Please design the upper deck of a ducted quadcopter: 3,000 a year, light, and safe beside antennas. Measure from its centre, underside z = 0, nose towards −y, in mm.

Four ducts pass through at (±62.5, ±49.1). They are up to 81.2 across there, and their 93 lips rest on the deck. Posts below take M3 screws at (±15.25, −87.5) and (±15.25, 84.5), and M2.5 at (±62.5, ±93.1) and (±100.6, ±27.1).

Two camera brackets, 2 to 2.2 thick with inner faces at x = ±10, have tabs 7 long at y = −75 that rise 2.0. Between them a camera 20 wide and high pivots at y = −78.5, z = −12.5, reaches 10 each way, and tilts 30° up.

A battery lies on top under a 20 strap round the middle. Accessories use M2 screws at (0, 35.5) and (0, −27). The motors' total pull is 16 N, with 0.4 kg of equipment aboard.

I rout the deck from phenolic cloth laminate, which does not shade antennas. It stands in for the carbon laminate that a flying frame is cut from, and antennas must stand clear of that. At 2 mm thick it ends flush with the bracket tabs, and the battery lies flat.

Each duct gets a ring of 81.5 mm bore and 95 mm outside diameter. That clears the duct by 0.14 mm a side and supports the lip all round, except where one narrow slot for a tie runs partly under it. The M2.5 holes, 44 mm from the duct's axis, leave 1.9 mm of ring inside and 2.15 mm outside.

A 38 mm wide strip joins the rings. An opening on each side has a straight edge about 20 mm long, round which the strap goes. Windows in the strip save mass.

The nose is forked to open the camera's view. The tilted camera rises 13.66 mm above its pivot, so a 1.2 mm pocket in the underside adds to the 12.5 mm available. Only 0.04 mm remains, which needs a trial fit. The tab slots have 0.05 mm of play inward and 0.3 mm outward, for thick sheet.

CAD program (CadQuery, mm):

```python
"""Top plate."""

from math import cos, radians, sin, sqrt, tan
import cadquery as cq

DIAGONAL = 159
TRACK = 125  # between the rotor axes, across
ROTOR_X = TRACK / 2
ROTOR_Y = sqrt(DIAGONAL**2 - TRACK**2) / 2
DUCT_TURN = 30  # a duct's outward line, from the cross axis
ROTORS = [(ROTOR_X, ROTOR_Y, DUCT_TURN), (-ROTOR_X, ROTOR_Y, 180 - DUCT_TURN), (-ROTOR_X, -ROTOR_Y, 180 + DUCT_TURN), (ROTOR_X, -ROTOR_Y, -DUCT_TURN)]
SPOKES = 3  # in the bottom plate, under each duct; here they only set the angles of the rim posts
RIM_ANGLES = (-180 / SPOKES, 180 / SPOKES)
RIM_R = 44  # in the middle of the top plate's ring
END_POST_X = 15.25
NOSE_POST_Y = -87.5
TAIL_POST_Y = 84.5
END_POSTS = [(side * END_POST_X, y) for y in (NOSE_POST_Y, TAIL_POST_Y) for side in (-1, 1)]
RIM_POSTS = [(x + RIM_R * cos(radians(turn + a)), y + RIM_R * sin(radians(turn + a))) for x, y, turn in ROTORS for a in RIM_ANGLES]
M3_HOLE = 3.2
RIM_HOLE = 2.7
M2_HOLE = 2.2
TOP_T = 2
WAIST_R = 7  # blends the two rings of a side
CORNER_R = 1.2  # the least inside corner, but for the mortises' reliefs
PRONG_R = 2.9
FORK_ANGLE = 35  # the fork's inner flanks, from the long axis
FORK_R = 10.5
FLANK_ANGLE = 10  # the outer flanks of nose and tail
FLANK_Y = 55  # where the flanks end inside the rings
TAIL_R = 3.3
SIDE_SLOT = (16.8, 45.5, 3.2, 26)  # x, y, width, length; takes a tie, and in the top plate lies partly under a duct's lip
CENTRE_WINDOW = (0, 16, 16, 2)  # each window on the long axis: y, width, length, corner
TAIL_SLOT = (74.8, 25, 8.5, 3)
TOP_RING_D = 95
TOP_NOTCH_R = 3  # blends a ring into the nose or tail
TOP_BORE = 81.5  # clears the duct's flare
TOP_WINDOWS = [TAIL_SLOT, (53.6, 21, 20.5, 2), CENTRE_WINDOW, (-44.7, 21, 21, 2), (-63.3, 26.5, 5, 2)]
KITE = [(6, 8.5, 2), (19, 17.7, 2), (19, 32.5, 1.2), (6, 21.5, 2)]  # x, y, corner
DART = [(0, 19.5, 1.5), (13.5, 31.2, 1.2), (-13.5, 31.2, 1.2)]
TOP_OPENING = [(19, 10), (28, 24.5)]  # the strip's edge beside the waist, round which a 20 mm battery strap goes
PAD_HOLES_Y = (35.5, -27)  # M2, for the buyer's accessories
CAMERA_W = 20  # digital FPV camera, 20 mm, held by the friction of its two M2 side screws; a 19 mm camera takes two 0.5 washers
CHEEK_T = TOP_T
CHEEK_X = (CAMERA_W + CHEEK_T) / 2
CHEEK_Y = -75
PIVOT_PITCH = 7  # between the two pivot holes of a cheek, which is a camera bracket; the camera hangs in the front one
PIVOT_Y = CHEEK_Y - PIVOT_PITCH / 2
TAB_W = 7
RELIEF_D = 1.6  # at a tab's root and in a mortise's corners
RELIEF_ANGLE = 60  # a mortise's reliefs lie along its sides, so that its ends keep a flat
RELIEF_OVER = 0.05  # past the corner
MORTISE_IN = 0.05  # play toward the camera
MORTISE_OUT = 0.3  # play away from it: the sheet may be 0.2 over, and the camera 0.1
MORTISE_W = MORTISE_IN + CHEEK_T + MORTISE_OUT
MORTISE_L = TAB_W + 0.1
MORTISES = [(side * (CHEEK_X + (MORTISE_OUT - MORTISE_IN) / 2), CHEEK_Y) for side in (-1, 1)]
POCKET_W = CAMERA_W + 0.4
POCKET_L = 9
POCKET_DEPTH = 1.2
POCKET_OFFSET = 3.5
TOP_POCKET_Y = PIVOT_Y - POCKET_OFFSET  # over the camera's front edge


def polar(r, angle):
    return cq.Vector(r * cos(radians(angle)), r * sin(radians(angle)))


def quartered(x, y):
    return [(sx * x, sy * y) for sx in (-1, 1) for sy in (-1, 1)]


def nearest(body, points):
    """The upright edges nearest to these points."""
    upright = body.edges("|Z")
    return [upright.edges(cq.NearestToPointSelector((x, y, TOP_T / 2))).val() for x, y in points]


def rounded(corners):
    """A sheet with straight sides through corners (x, y, radius)."""
    body = cq.Workplane("XY").polyline([(x, y) for x, y, _ in corners]).close().extrude(TOP_T)
    for x, y, radius in corners:
        if radius:
            body = body.newObject(nearest(body, [(x, y)])).fillet(radius)
    return body


def four_times(corners):
    """A window and its mirror images about both axes."""
    return [rounded([(sx * x, sy * y, r) for x, y, r in corners]) for sx, sy in quartered(1, 1)]


def apex(centre, radius, first, second):
    """Where two flanks meet that touch a circle at these angles."""
    return cq.Vector(*centre) + polar(radius / cos(radians(second - first) / 2), (first + second) / 2)


def waist_offset(diameter, radius):
    """From the line of a side's rotors to the centre of the blend between its two rounds."""
    return sqrt((diameter / 2 + radius) ** 2 - ROTOR_Y**2)


def waist_touch(diameter, radius):
    """Where the blend touches a round: from the line of the rotors, and from the cross axis."""
    share = diameter / (diameter + 2 * radius)
    return waist_offset(diameter, radius) * share, ROTOR_Y * (1 - share)


def plate_outline(ring_d, notch_r):
    """A plate's outline: a strip with a forked nose, and four rounds joined in pairs."""
    prong = apex((END_POST_X, NOSE_POST_Y), PRONG_R, FORK_ANGLE - 180, -FLANK_ANGLE)
    tail = apex((END_POST_X, TAIL_POST_Y), TAIL_R, FLANK_ANGLE, 90)
    flare = tan(radians(FLANK_ANGLE))
    flank = [(prong.x, prong.y, PRONG_R), (prong.x + (-FLANK_Y - prong.y) * flare, -FLANK_Y, 0), (tail.x + (tail.y - FLANK_Y) * flare, FLANK_Y, 0), (tail.x, tail.y, TAIL_R)]
    fork = (0, prong.y + prong.x / tan(radians(FORK_ANGLE)), FORK_R)
    waist = ROTOR_X + waist_offset(ring_d, WAIST_R)
    notch = cq.Vector(ROTOR_X, ROTOR_Y) + polar(ring_d / 2, 180 - DUCT_TURN)
    touch_x, touch_y = waist_touch(ring_d, WAIST_R)
    ring_r = ring_d / 2
    rounds = (
        cq.Workplane("XY")
        .moveTo(0, ROTOR_Y)
        .lineTo(ROTOR_X - ring_r, ROTOR_Y)
        .threePointArc((ROTOR_X, ROTOR_Y + ring_r), (ROTOR_X + touch_x, touch_y))
        .threePointArc((waist - WAIST_R, 0), (ROTOR_X + touch_x, -touch_y))
        .threePointArc((ROTOR_X, -ROTOR_Y - ring_r), (ROTOR_X - ring_r, -ROTOR_Y))
        .lineTo(0, -ROTOR_Y)
        .close()
        .extrude(TOP_T)
        .mirror("YZ", union=True)
    )
    outline = rounded([fork, *flank, *[(-x, y, r) for x, y, r in reversed(flank)]]).union(rounds)
    return outline.newObject(nearest(outline, quartered(notch.x, notch.y))).fillet(notch_r)


def side_opening(ring_d, edge):
    """The three-cornered opening between the strip's edge and the two rings of the +x side."""
    waist = ROTOR_X - waist_offset(ring_d, WAIST_R)
    touch_x, touch_y = waist_touch(ring_d, WAIST_R)
    ring_r = ring_d / 2
    on_ring = cq.Vector(ROTOR_X, ROTOR_Y) + polar(ring_r, 180 + DUCT_TURN)
    half = [*edge, (ROTOR_X, edge[-1][1])]
    beside_strip = cq.Workplane("XY").polyline([*half, *[(x, -y) for x, y in reversed(half)]]).close().extrude(TOP_T)
    return (
        cq.Workplane("XY")
        .moveTo(ROTOR_X - ring_r, -ROTOR_Y)
        .threePointArc((on_ring.x, -on_ring.y), (ROTOR_X - touch_x, -touch_y))
        .threePointArc((waist + WAIST_R, 0), (ROTOR_X - touch_x, touch_y))
        .threePointArc((on_ring.x, on_ring.y), (ROTOR_X - ring_r, ROTOR_Y))
        .close()
        .extrude(TOP_T)
        .intersect(beside_strip)
        .edges("|Z")
        .filter(lambda e: e.Center().x < edge[-1][0] + CORNER_R)
        .fillet(CORNER_R)
    )


def window(y, width, length, corner, depth=TOP_T):
    """A window on the long axis."""
    return cq.Workplane("XY", origin=(0, y, 0)).rect(width, length).extrude(depth).edges("|Z").fillet(corner)


def side_slots():
    slot_x, slot_y, slot_w, slot_l = SIDE_SLOT
    return cq.Workplane("XY").pushPoints(quartered(slot_x, slot_y)).slot2D(slot_l, slot_w, 90).extrude(TOP_T)


def mortise():
    """For a cheek's tab, with its corners relieved."""
    inset = polar(RELIEF_D / 2 - RELIEF_OVER, RELIEF_ANGLE)
    slot = cq.Workplane("XY").rect(MORTISE_W, MORTISE_L).extrude(TOP_T)
    for x, y in quartered(MORTISE_W / 2 - inset.x, MORTISE_L / 2 - inset.y):
        slot = slot.union(cq.Workplane("XY").moveTo(x, y).circle(RELIEF_D / 2).extrude(TOP_T))
    return slot


opening = side_opening(TOP_RING_D, TOP_OPENING)
cuts = [
    *[window(*sizes) for sizes in TOP_WINDOWS],
    side_slots(),
    opening,
    opening.rotate((0, 0, 0), (0, 0, 1), 180),
    *four_times(KITE),
    rounded(DART),
    *[mortise().translate((x, y, 0)) for x, y in MORTISES],
    window(TOP_POCKET_Y, POCKET_W, POCKET_L, CORNER_R, POCKET_DEPTH),
]

plate = plate_outline(TOP_RING_D, TOP_NOTCH_R)
for tool in cuts:
    plate = plate.cut(tool)

result = (
    plate.copyWorkplane(cq.Workplane("XY", origin=(0, 0, TOP_T)))
    .pushPoints(quartered(ROTOR_X, ROTOR_Y))
    .hole(TOP_BORE)
    .pushPoints(END_POSTS)
    .hole(M3_HOLE)
    .pushPoints(RIM_POSTS)
    .hole(RIM_HOLE)
    .pushPoints([(0, y) for y in PAD_HOLES_Y])
    .hole(M2_HOLE)
)
```
